Where the lead leaves a model car's steering servo, something has to keep splashes out and stop the cable from sliding or chafing on the metal edge. The end wall is aluminium, 2.5 mm thick, with a round-ended opening 6.2 mm wide and 3 mm high; the flat lead passes through its middle and has three cores side by side, each 1.3 mm across. Taking the wall's outer face as datum, keep within 4 mm outside it and 1.5 mm beyond its inner face. The piece is fitted by hand before the lead is drawn through, may meet grease, and is needed 30,000 times a year.

One piece of nitrile rubber can seal, grip and hold itself in place, and it resists grease. It is pressed in a two-part mould.

The section inside the wall is 6.6 x 3.4 mm, 0.2 mm larger than the opening on every side. The wall squeezes it, which seals the opening and closes the 3.9 x 1.3 mm hole onto the lead. How hard a pull it resists has to be tested.

Outside, a nose of 7.8 x 4.4 mm covers the opening's edge by 0.7 to 0.8 mm and supports the lead for 2.4 mm, so that it does not bend over metal. It tapers by 10 degrees.

Inside, a barb 0.8 mm long starts at 7.2 x 4 mm, 0.5 mm over the opening all round, and tapers by 25 degrees. It folds through when pushed from outside, then springs out behind the wall. The same softness lets it strip out of the mould's core.

The part in CadQuery (millimetres):

```python
"""Grommet. z runs along the lead, out of the case; the outer wall's face is z = 0."""

import cadquery as cq

LENGTH = 40  # standard servo body
BAY_Y = (0, 17.5)
LEAD_SLOT = (6.2, 3)
CORE_D = 1.3
GROMMET_NOSE, GROMMET_NOSE_L, GROMMET_BARB, GROMMET_BARB_L = (7.8, 4.4), 2.4, (7.2, 4), 0.8
GROMMET_SQUEEZE = 0.2  # a side; it seals the slot and grips the lead


wall = LENGTH / 2 - BAY_Y[1]
nose = cq.Workplane("XY").slot2D(*GROMMET_NOSE).extrude(GROMMET_NOSE_L, taper=10)
neck = (
    cq.Workplane("XY")
    .slot2D(*(side + 2 * GROMMET_SQUEEZE for side in LEAD_SLOT))
    .extrude(-wall)
)
barb = (
    cq.Workplane("XY")
    .workplane(offset=-wall)
    .slot2D(*GROMMET_BARB)
    .extrude(-GROMMET_BARB_L, taper=25)
)
lead = cq.Workplane("XY").slot2D(3 * CORE_D, CORE_D).extrude(2 * wall, both=True)

result = nose.union(neck).union(barb).cut(lead)
```
